Half of a gripper's body, split at z = 0; this half holds the drive. x is across, y out from the tool face, z into this half. 200 a year.

- A Ø75 plate ends at y = 10, with M5 threads at x = ±24, z = 22.5.
- Finger cranks turn about (±26, 66) in Ø12 bushes, inner links about (±10, 73) in Ø7 bushes. Both straddle the body, with 14.2 mm of room on this side.
- On each crank axis a toothed sector, Ø25 and 8 wide, is centred on z = 0. Its flat back is 5.5 mm from the axis. With the fingers open it faces inward, turned 24.5° toward +y. The drive has no absolute position sensor and must find that position by touch, at 4 N m per sector.
- The drive's carrier stands on z = 14 between x = −12 and 16.5, y = 41 and 55, on two 3 mm dowels at x = −8 and 13 and two M3 screws at x = −0.8 and 5.8, all at y = 45. Its Ø22 × 45 motor lies along x at y = 29.5, held by a wall of the carrier that also stands on z = 14, between x = −12 and −9.5, and runs on to y = 19. The carrier's cross shaft, at y = 49 and z = 0, bears a Ø14 worm for each sector at x = ±26 and a Ø26 gear between x = −16 and −12.5.
- The other half is screwed on at (±13, 88).

The carrier's seat and the crank bores set how the worms mesh, so I want them cut in one clamping. That means milling from a 6061 block; 200 a year wouldn't repay a die anyway.

The half is 30 mm deep round the motor and slopes down to 14 mm at the head, which fits between the cranks with 0.2 mm to spare. The main pocket is 12 mm deep for the motor's 11 mm radius and leaves 1.5 mm side walls. A 36 mm wide well goes to 14 mm and is the carrier's seat. The two dowel holes are 2.98 mm, for a press fit.

The sector pockets are 4.1 mm deep. In each I leave a land where the sector's flat back comes to rest with the fingers open: a fixed stop that the drive can find.

The M5 bolts sit in deep counterbores at y = 36, with 26 mm of metal under their heads. The head is tapped M4 for the other half.

CAD program (CadQuery, mm):

```python
"""Back casing. One half of the gripper's casing; the halves meet at z = 0. The front one holds the board, the back one the drive."""

import cadquery as cq

CLEAR = {2: 2.4, 2.5: 2.9, 3: 3.4, 4: 4.5, 5: 5.5, 6: 6.6, 8: 9, 10: 11}  # ISO 273
HEAD = {2: 3.8, 2.5: 4.5, 3: 5.5, 4: 7, 5: 8.5, 6: 10, 8: 13, 10: 16}  # ISO 4762
COUPLING_T = 10
BODY_W, BODY_T, BODY_R, BODY_END, HEAD_T, HEAD_START, PALM_W, PALM_Y = 75, 60, 13, 41, 28, 58, 42, 96
CRANK_AT = cq.Vector(26, 66)
INNER_AT = cq.Vector(10, 73)
BUSH_D = 7
WORM_MODULE = 1
WORM_D = 12
SECTOR_TEETH = 22
SECTOR_W = 8
SECTOR_BUSH = 12
SECTOR_D = 25
SECTOR_STOP, SECTOR_STOP_PLAY = 3, 0.02  # the open stop begins so far along the sector's back
WORM_Y = CRANK_AT.y - (WORM_D + WORM_MODULE * SECTOR_TEETH) / 2
CASING_WALL, WELL_W, WELL_Y, WELL_END, WELL_DEPTHS = 1.5, 36, 17, WORM_Y + 14, (12, 14)  # pockets of the casing
CASING_BOLT, CASING_SCREW, CARRIER_SCREWS = (24, 22.5, 36), (13, 88), [(x, WORM_Y - 4) for x in (-5.8, 0.8)]
CARRIER_DOWELS = [(x, WORM_Y - 4) for x in (-13, 8)]
CARRIER_DOWEL = 3
CARRIER_DOWEL_DEPTH = 4.5


def outline(points):
    """A polygon of (x, y) or (x, y, corner radius)."""
    corners = [p[:2] for p in points]
    sketch = cq.Sketch().polygon([*corners, corners[0]])
    for p in points:
        if len(p) > 2:
            sketch = sketch.reset().vertices(cq.selectors.NearestToPointSelector((*p[:2], 0))).fillet(p[2])
    return sketch.reset()


def pocket(length, y_start, y_end, depth):
    return (
        cq.Workplane("XY", origin=(0, (y_start + y_end) / 2, 0))
        .rect(length, y_end - y_start)
        .extrude(depth)
        .edges("|Z")
        .fillet(2.5)
    )


def drill(points, d, depth, z=0.0):
    return cq.Workplane("XY", origin=(0, 0, z)).pushPoints(points).circle(d / 2).extrude(depth)


def sector_pockets(depth):
    """Each keeps a land that the sector's back comes to lie on when the fingers are wide open: the stop that the drive homes on."""
    back = cq.Plane.XY(origin=CRANK_AT.toTuple()).rotated((0, 0, SECTOR_TURN))
    x, y = -SECTOR_BACK - SECTOR_STOP_PLAY, -SECTOR_STOP
    beyond_well = cq.Workplane("XY", origin=(0, WELL_END, 0)).box(200, 100, depth, centered=(True, False, False))
    land = (
        cq.Workplane(back)
        .moveTo(x - SECTOR_D / 2, y - SECTOR_D / 2)
        .rect(SECTOR_D, SECTOR_D)
        .extrude(depth)
        .intersect(beyond_well)
    )
    corner = back.toWorldCoords((x - SECTOR_D / 2, y, depth / 2)).toTuple()
    return (
        drill([(CRANK_AT.x, CRANK_AT.y)], SECTOR_D + 1, depth)
        .cut(land)
        .edges("|Z")
        .edges(cq.selectors.NearestToPointSelector(corner))
        .fillet(2.5)
        .mirror("YZ", union=True)
    )


SECTOR_TURN = -90 + 4 * 360 / SECTOR_TEETH
SECTOR_BACK = 5.5

half, inside, head, cheek = BODY_W / 2, BODY_W / 2 - CASING_WALL, HEAD_T / 2, CRANK_AT.x + 14.5
edge = [(half, COUPLING_T), (half, 52, 7), (cheek, 58, 8), (cheek, 74, 10), (PALM_W / 2 + 2, 85, 7), (PALM_W / 2, PALM_Y, 5)]
pair = lambda x, y: [(x, y), (-x, y)]
shallow, middle = WELL_DEPTHS

profile = (
    cq.Workplane("YZ")
    .polyline([(COUPLING_T, 0), (HEAD_START, 0), (HEAD_START, head), (BODY_END, BODY_T / 2), (COUPLING_T, BODY_T / 2)])
    .close()
    .extrude(half, both=True)
)
casing = (
    cq.Workplane("XZ", origin=(0, COUPLING_T, 0))
    .rect(BODY_W, BODY_T)
    .extrude(COUPLING_T - HEAD_START)
    .edges("|Y")
    .fillet(BODY_R)
    .intersect(profile)
)
plate = cq.Workplane("XY").placeSketch(outline([*edge, *[(-p[0], *p[1:]) for p in edge[::-1]]])).extrude(head)
casing = casing.union(plate)

casing = (
    casing.cut(pocket(2 * inside, WELL_Y, WORM_Y + 9, shallow))
    .cut(pocket(WELL_W, WORM_Y, WELL_END, shallow))
    .cut(sector_pockets(SECTOR_W / 2 + 0.1))
    .cut(pocket(WELL_W, WELL_Y, WORM_Y + 6.2, middle))
    .cut(drill(pair(CRANK_AT.x, CRANK_AT.y), SECTOR_BUSH, head))
    .cut(drill(pair(INNER_AT.x, INNER_AT.y), BUSH_D, head))
)

bolt_seats = cq.Workplane("XZ", origin=(0, CASING_BOLT[2], 0)).pushPoints(pair(*CASING_BOLT[:2]))
casing = (
    casing.cut(bolt_seats.circle((HEAD[5] + 0.5) / 2).extrude(CASING_BOLT[2] - HEAD_START))
    .cut(bolt_seats.circle(CLEAR[5] / 2).extrude(CASING_BOLT[2]))
)

carrier_screws = [(-x, y) for x, y in CARRIER_SCREWS]
carrier_dowels = [(-x, y) for x, y in CARRIER_DOWELS]
casing = (
    casing.cut(drill(pair(*CASING_SCREW), 4, head))
    .cut(drill(carrier_screws, HEAD[3] + 0.5, head, middle + 4))
    .cut(drill(carrier_screws, CLEAR[3], 4, middle))
    .cut(drill(carrier_dowels, CARRIER_DOWEL - 0.02, CARRIER_DOWEL_DEPTH, middle))
)

result = casing
```
